- Link between shoulder and elbow of a welding robot; 300 a year.
- Datum: shoulder axis on its hub's face; u forward, v up the arm, w outward; angles from u toward v; mm.
- Shoulder hub Ø160: fifteen M10 about 90°, 210°, 330° (Ø128 at 0°, ±21°; Ø90 at ±17°), pin Ø6 on Ø128 at 270°.
- Elbow hub Ø112 at v = 807, w = −29: the same pattern in M8 on Ø84 and Ø54.
- Grease enters each hub 18 from its axis, at 30°.
- Shoulder stops meet faces 42 apart, centred 15° forward of v, radius 115–139, w −3 to −29: 24 kN.
- Elbow stops meet faces 69 apart, 90–122 below that axis, w −45 to −71: 12 kN.
- Eight leads run inside; Ø34 conduits enter near the shoulder and leave near the elbow.
- Line brackets outside: two M6, 32 apart, at v = 180, w = 125 and v = 645, w = 109.
- Midway between each two, an M6 from outside holds a conduit's end inside. An M4 in the shoulder's pocket takes the earth lead.
- Setting to zero: a Ø5 pin from the elbow housing at u = −10, v = 710, w = −71; a 5 mm gauge plate in a slot at u = 34, w = −29, open upward from v = 118.5, between the shoulder's stop faces.
- Peak torque: 3060 N m at the shoulder, 1225 at the elbow.

The arm must be stiff in bending and twist, and hollow for the leads. That makes it a closed tube, cast in ductile iron round one long core. Aluminium has well under half the stiffness and would need far thicker walls for the same sag.

The walls are 7 mm. The tube narrows from a foot of 100 mm radius to about 130 × 104 mm below the elbow. Even the full shoulder peak there gives 3060 N m / 113 cm³ = 27 MPa.

The hub screws go in from outside, through a pocket at each end that opens the outer wall alone. The inner wall runs on into the hub. The pockets' floors are 18 and 22 mm thick under the screw heads, and the conduits use the same openings.

The stop lugs are cast on, so no screw takes the blow. Each end has a cast pocket for a buffer that stands 2.5 mm proud and can be squeezed flush. Both hub seats are milled in one set-up, which keeps the two axes parallel.

The model, in CadQuery:

```python
"""Lower arm. X points forward, Z up the arm and Y inward, against the brief's w.
The brief's datum lies at y = -119: u = x, v = z, w = -119 - y. Axis 2 is the shoulder, axis 3 the elbow."""

import math
import cadquery as cq

ARM_LENGTH = 807                       # axis 2 to axis 3
DRAFT = 1.2       # degrees, on all castings
STOCK = 3         # on cast faces that are machined
LEAD_IN = 0.5     # chamfer at seats and spigots
PITCH = {3: 0.5, 4: 0.7, 5: 0.8, 6: 1.0, 8: 1.25, 10: 1.5, 12: 1.75, 32: 1.5}
TAP_DRILL = {3: 2.5, 4: 3.3, 5: 4.2, 6: 5.0, 8: 6.8, 10: 8.5, 12: 10.2, 32: 30.5}
CLEAR = {3: 3.4, 4: 4.5, 5: 5.5, 6: 6.6, 8: 9, 10: 11, 12: 13.5}
SLOPE = math.tan(math.radians(DRAFT))


def level(axis, at):
    """A workplane across X, with (y, z), or across Y, with (x, z)."""
    if axis == "X":
        return cq.Workplane("YZ", origin=(at, 0, 0))
    return cq.Workplane("XZ", origin=(0, at, 0))


def polar(r, angle, centre=(0, 0)):
    return centre[0] + r * math.cos(math.radians(angle)), centre[1] + r * math.sin(math.radians(angle))


def tangents(circles):
    """The arcs (start, middle, end) of a band laid anticlockwise round circles (u, v, r); r < 0 is a hollow corner, 0 a sharp one."""
    normals = []
    for (u, v, r), (u2, v2, r2) in zip(circles, circles[1:] + circles[:1]):
        normals.append(math.degrees(math.atan2(v2 - v, u2 - u) - math.acos((r - r2) / math.hypot(u2 - u, v2 - v))))
    arcs = []
    for (u, v, r), a, b in zip(circles, normals[-1:] + normals, normals):
        sweep = (b - a) % 360 if r > 0 else -((a - b) % 360)
        arcs.append([polar(r, a + sweep * f, (u, v)) for f in (0, 0.5, 1)])
    return arcs


def outline(axis, circles, at, grow=0):
    """That band as a closed wire at a level."""
    sketch = level(axis, at)
    if len(circles) == 1:
        u, v, r = circles[0]
        return sketch.moveTo(u, v).circle(r + grow)
    arcs = tangents([(u, v, r + grow) for u, v, r in circles])
    sketch = sketch.moveTo(*arcs[0][0])
    for arc, after in zip(arcs, arcs[1:] + arcs[:1]):
        if math.dist(arc[0], arc[1]) > 1e-6:
            sketch = sketch.threePointArc(arc[1], arc[2])
        sketch = sketch.lineTo(*after[0])
    return sketch.close()


def oblong(u0, u1, v0, v1, r=0):
    return [(u0 + r, v0 + r, r), (u1 - r, v0 + r, r), (u1 - r, v1 - r, r), (u0 + r, v1 - r, r)]


def corners(points):
    """Circles for an anticlockwise polygon of (u, v) or (u, v, corner radius)."""
    out = []
    for a, p, b in zip(points[-1:] + points, points, points[1:] + points[:1]):
        r = p[2] if len(p) > 2 else 0
        back, on = ((cq.Vector(*q[:2]) - cq.Vector(*p[:2])).normalized() for q in (a, b))
        turn = on.cross(back).z
        c = cq.Vector(*p[:2]) + (back + on) * (r / abs(turn) if r else 0.0)
        out.append((c.x, c.y, math.copysign(r, turn)))
    return out


def prism(axis, circles, a, b):
    """An outline extruded from level a to level b."""
    return outline(axis, circles, a).extrude(b - a if axis == "X" else a - b)


def drafted(axis, circles, steps):
    """An outline lofted through steps (level, how far it has grown there)."""
    wires = [outline(axis, circles, at, grow).val() for at, grow in steps]
    return cq.Workplane(obj=cq.Solid.makeLoft(wires, True))


def parted(a, b, parting=0):
    """Steps from a to b that draw away from the parting."""
    return [(at, -SLOPE * abs(at - parting)) for at in ([a, parting, b] if a < parting < b else [a, b])]


def true_at(level, a, b, parting=0):
    """The same steps, with the outline's own size at that level."""
    return [(at, grow + SLOPE * abs(level - parting)) for at, grow in parted(a, b, parting)]


CENTRE = [(0, 0)]
TAP_RUN_OUT = 3   # pitches drilled past a blind thread
POINT = math.tan(math.radians(20))   # length of a 140 degree drill point, to its radius


def cutters(kind, spots, d, top, end):
    """What a cut along Y takes away."""
    if kind in ("face", "pocket"):
        return prism("Y", spots, top, end)
    down, r = math.copysign(1, end - top), d / 2
    profile = [(0, top), (r, top), (r, end), (0, end)]
    if kind == "tap":
        core, floor = TAP_DRILL[d] / 2, end + down * TAP_RUN_OUT * PITCH[d]
        profile[3:] = [(core, end), (core, floor), (0, floor + down * core * POINT)]
    if kind == "ream":
        profile[2:] = [(r, end + down), (0, end + down * (1 + r * POINT))]
    if kind in ("seat", "ream"):
        profile[1:2] = [(r + LEAD_IN, top), (r, top + down * LEAD_IN)]
    tool = cq.Workplane("XY").polyline(profile).close().revolve(360, (0, 0), (0, 1)).val()
    return cq.Workplane("XY").newObject([tool.moved(cq.Location((x, 0, z))) for x, z in spots])


def disc(d, centre=(0, 0)):
    return [(*centre, d / 2)]


def shifted(spots, by):
    return [(u + by[0], v + by[1]) for u, v in spots]


ZERO_PIN = 5


def zero_slot(floor, angle, top, end, length=7):
    """Open toward angle, from its round end about floor"""
    return "zero slot", "pocket", [(*floor, ZERO_PIN / 2), (*polar(length, angle, floor), ZERO_PIN / 2)], 0, top, end


LARGE = {"hub_d": 160, "face": 44, "out_screw": 10, "out_circles": (128, 90)}    # axes 1 and 2
SMALL = {"hub_d": 112, "face": 48, "out_screw": 8, "out_circles": (84, 54)}      # axis 3
DOWEL, DOWEL_IN = 6, 8   # the pins that clock the links, and how deep they sit on each side
HUB_SEAT = 3      # depth of the recess that centres an output hub
GREASE_PORT = polar(18, 30)     # grease goes in at the output face, through the reducer, and out at a plug on the motor's side


def output_spots(unit, centre=(0, 0)):
    """Three groups of five, between the crank shafts."""
    rows = zip(unit["out_circles"], ((-21, 0, 21), (-17, 17)))
    return [polar(d / 2, group + a, centre) for d, angles in rows for group in (90, 210, 330) for a in angles]


def dowel_spot(unit, centre=(0, 0)):
    return [polar(unit["out_circles"][0] / 2, 270, centre)]


BUFFER = (16, 14, 10)
BUFFER_PROUD = 2.5
BUFFER_POCKET, BUFFER_SUNK = (19, 16), BUFFER[2] - BUFFER_PROUD         # the pocket takes the whole of the squeezed buffer
LUG_ANGLE, LUG_HALF, LUG_Z, LUG_Y, LUG_BUFFER_Y = 15, 21, (115, 139), -90, -104      # stop lug of axis 2, so far ahead of the arm's centre line
RING_Y = -75
ZERO_2_X = 34
ARM_WALL, ARM_EDGE = 7, 10
ARM_CROWN = [(6, 0.1), (16, 0.4), (55, 1.8), (110, 5)]       # x, and how far the broad faces have fallen there: they draw from the parting
ARM_ROWS = [(-110, -122, -180), (0, -128, -205), (150, -139, -234), (300, -144, -248), (400, -142, -249), (500, -135, -242),
            (600, -126, -230), (700, -115, -210), (807, -104, -181), (890, -99, -154)]    # z, inner face, outer face
ARM_WAIST = [(150, 86), (300, 74), (450, 68), (600, 65), (700, 66)]                        # z, half width
ARM_FOOT_R, ARM_HEAD_R = 100, 69
ELBOW_AT = (0, ARM_LENGTH)
LEG_Y = -42
HUB_2_Y, HUB_3_Y = RING_Y - LARGE["face"], LEG_Y - SMALL["face"]
FLOOR_2_Y, FLOOR_3_Y = HUB_2_Y - 18, HUB_3_Y - 22
POCKETS = [([(0, -3, 77), (0, 22, 70)], FLOOR_2_Y - 2), ([(0, ARM_LENGTH - 24, 52), (*ELBOW_AT, 53)], FLOOR_3_Y - 2)]
CLAMP_PADS = [(180, -244, -1), (645, -228, 1)]     # z, face, and the way in which the bracket's bar lies from it
CLAMP_SCREWS, CLAMP_WALL = 32, 18
HOLDER_SUNK = 8                                    # under each bracket a screw of its own draws a conduit holder against the inside
BUFFER_Z, BUFFER_Y, BUFFER_X, BLOCK_Y = 701, -62, 27, -48      # stop block of axis 3: the floor of its buffers' pockets, and its end
BLOCK_HALF = BUFFER_X + BUFFER_SUNK
ROUND_PAD = (72, 96)                               # beside the stop lug of axis 2
EAR = (-10, -97)                                   # zero pin of axis 3, from that axis
ARM_EARTH = (-30, 18)                              # earth screw in the lower pocket
ARM_GREASE_CUTS = [("grease inlet", "tap through", shifted([GREASE_PORT], at), 6, floor - 2, hub) for at, floor, hub in (((0, 0), FLOOR_2_Y, HUB_2_Y), (ELBOW_AT, FLOOR_3_Y, HUB_3_Y))]
ARM_CUTS = [       # name, kind, spots, diameter, top, end
    ("shoulder face", "face", disc(2 * ARM_FOOT_R - 2), 0, HUB_2_Y + HUB_SEAT + 5, HUB_2_Y + HUB_SEAT),
    ("elbow face", "face", disc(2 * ARM_HEAD_R + 2, ELBOW_AT), 0, HUB_3_Y + HUB_SEAT + 5, HUB_3_Y + HUB_SEAT),
    ("shoulder hub seat", "seat", CENTRE, LARGE["hub_d"], HUB_2_Y + HUB_SEAT, HUB_2_Y),
    ("elbow hub seat", "seat", [ELBOW_AT], SMALL["hub_d"], HUB_3_Y + HUB_SEAT, HUB_3_Y),
    ("shoulder screw holes", "drill", output_spots(LARGE), CLEAR[LARGE["out_screw"]], HUB_2_Y, FLOOR_2_Y - 3),
    ("elbow screw holes", "drill", output_spots(SMALL, ELBOW_AT), CLEAR[SMALL["out_screw"]], HUB_3_Y, FLOOR_3_Y - 3),
    ("shoulder dowel hole", "ream", dowel_spot(LARGE), DOWEL, HUB_2_Y, HUB_2_Y - DOWEL_IN - 1),
    ("elbow dowel hole", "ream", dowel_spot(SMALL, ELBOW_AT), DOWEL, HUB_3_Y, HUB_3_Y - DOWEL_IN - 1),
    ("shoulder screw seats", "sink", output_spots(LARGE), 17.5, FLOOR_2_Y - 6, FLOOR_2_Y),
    ("elbow screw seats", "sink", output_spots(SMALL, ELBOW_AT), 14, FLOOR_3_Y - 6, FLOOR_3_Y),
    *[("clamp pad", "face", oblong(-40, 40, z - 22, z + 22, 10), 0, y - 4, y) for z, y, _ in CLAMP_PADS],
    *[("clamp threads", "tap", [(side * CLAMP_SCREWS / 2, z) for side in (1, -1)], 6, y, y + 11) for z, y, _ in CLAMP_PADS],
    *[("holder screw seat", "sink", [(0, z)], 11, y, y + HOLDER_SUNK) for z, y, _ in CLAMP_PADS],
    *[("holder screw hole", "drill", [(0, z)], CLEAR[6], y + HOLDER_SUNK, y + CLAMP_WALL) for z, y, _ in CLAMP_PADS],
    ("earth seat", "pocket", [(*ARM_EARTH, 7), (ARM_EARTH[0], ARM_EARTH[1] + 8, 7)], 0, FLOOR_2_Y - 3, FLOOR_2_Y),
    ("earth thread", "tap", [ARM_EARTH], 4, FLOOR_2_Y, FLOOR_2_Y + 7),
    zero_slot((ZERO_2_X, LUG_Z[0] + 6), 90, LUG_Y, LUG_Y - 4, 18),
    ("zero pin hole", "ream", shifted([EAR], ELBOW_AT), ZERO_PIN, BLOCK_Y, BLOCK_Y - 10),
    *ARM_GREASE_CUTS,
]


def arm_body(wall, edge):
    """The bowed beam, or the room in it: its front view is lofted with crowned faces, and cut to its side view."""
    crown = [(-x, sag) for x, sag in ARM_CROWN[::-1]] + [(0, 0)] + ARM_CROWN
    crown = crown[::len(ARM_CROWN)] if wall else crown
    sections = []
    for z, inner, outer in ARM_ROWS:
        edges = [
            cq.Edge.makeSpline([cq.Vector(x, y + side * sag, z) for x, sag in crown], parameters=[x for x, _ in crown])
            for y, side in ((outer + wall, 1), (inner - wall, -1))
        ]
        ends = [cq.Edge.makeLine(*(e.positionAt(t) for e in edges)) for t in (0, 1)]
        sections.append(cq.Face.makeFromWires(cq.Wire.assembleEdges(edges + ends)).outerWire())
    beam = cq.Workplane(obj=cq.Solid.makeLoft(sections))

    a, b = polar(ARM_FOOT_R - wall, 5), polar(ARM_HEAD_R - wall, -2, ELBOW_AT)
    flank = [a, *[(w - wall, z) for z, w in ARM_WAIST], b]
    view = cq.Workplane("XZ")
    for side in (1, -1):
        view = view.spline(
            [(side * x, z) for x, z in flank],
            tangents=[(side * x, z) for x, z in (polar(1, 95), polar(1, 88))],
        )
    view = (
        view.moveTo(*a).threePointArc((0, wall - ARM_FOOT_R), (-a[0], a[1]))
        .moveTo(*b).threePointArc((0, ARM_LENGTH + ARM_HEAD_R - wall), (-b[0], b[1]))
        .wire()
    )
    return (
        beam.intersect(view.extrude(300))
        .edges().filter(lambda e: abs(e.tangentAt(0.5).y) < 0.9)
        .fillet(edge)
    )


def stop_ends(stop, y, z, half):
    """Both ends of a stop lean as the drafted faces that they meet, and each has a cast pocket for its buffer"""
    wide, high = (v / 2 for v in BUFFER_POCKET)
    stop = stop.intersect(drafted("Y", oblong(-half, half, z - 50, z + 50, 2), true_at(y, y - 70, y + 20, y - 70)))
    for side in (1, -1):
        stop = stop.cut(drafted("X", oblong(y - wide, y + wide, z - high, z + high, 2), [(side * (half - BUFFER_SUNK), 0), (side * (half + 1), 0.3)]))
    return stop


def arm_form():
    lug = prism("X", corners([(-142, LUG_Z[0] - 9), (-120, LUG_Z[0], 10), (LUG_Y, LUG_Z[0], 3), (LUG_Y, LUG_Z[1], 3), (-120, LUG_Z[1], 10), (-142, LUG_Z[1] + 10)]), -LUG_HALF - 2, LUG_HALF + 2)
    lug = stop_ends(lug, LUG_BUFFER_Y, sum(LUG_Z) / 2, LUG_HALF)
    block = drafted("X", corners([(-124, BUFFER_Z - 31, 3), (-92, BUFFER_Z - 16, 8), (BLOCK_Y, BUFFER_Z - 15, 3), (BLOCK_Y, BUFFER_Z + 16, 3), (-122, BUFFER_Z + 17, 3)]), parted(-BLOCK_HALF - 2, BLOCK_HALF + 2))
    block = stop_ends(block, BUFFER_Y, BUFFER_Z, BLOCK_HALF)
    body = arm_body(0, ARM_EDGE).union(lug.rotate((0, 0, 0), (0, 1, 0), LUG_ANGLE)).union(block)
    for centre, r, hub in (((0, 0), ARM_FOOT_R - 5, HUB_2_Y), (ELBOW_AT, ARM_HEAD_R - 3, HUB_3_Y)):
        body = body.union(prism("Y", disc(2 * r, centre), hub - 36, hub + HUB_SEAT + STOCK))
    body = body.union(drafted("Y", disc(24, ROUND_PAD), [(-141, 2), (-131, 0)]))
    body = body.union(drafted("X", disc(25, (-121, ARM_LENGTH)), parted(-ARM_HEAD_R - 1.5, ARM_HEAD_R + 1.5)))      # round pads beside the elbow
    for z, y, _ in CLAMP_PADS:
        body = body.union(drafted("X", oblong(y - STOCK - 0.5, y + 12, z - 15, z + 15, 3), parted(-28, 28)))
    return body


def arm_room():
    space = arm_body(ARM_WALL, 5)
    for (circles, floor), centre, r in zip(POCKETS, ((0, 0), ELBOW_AT), (ARM_FOOT_R + 2, ARM_HEAD_R + 2)):
        space = space.cut(drafted("Y", disc(2 * r, centre), [(floor, 0), (floor + 20, 25)]))
        space = space.union(prism("Y", circles, floor - ARM_WALL, floor - 130))      # opens the outer wall alone: the inner one runs into the hub at its full thickness
    space = space.cut(prism("Y", oblong(2, 66, 94, LUG_Z[1] + 18, 10), -130, -151))      # the wall is thicker behind the lug
    for z, y, side in CLAMP_PADS:
        space = space.cut(prism("Y", oblong(-25, 25, z - 12, z + 12, 4), y, y + CLAMP_WALL))
        space = space.cut(prism("Y", oblong(-20, 20, z - side * 14 - 3, z - side * 14 + 3, 2), y, y + CLAMP_WALL + 5))      # the holder is pushed in against this ledge
    return space


form = arm_form()
room = arm_room()

result = form.cut(room)
for name, *cut in ARM_CUTS:
    result = result.cut(cutters(*cut))
```
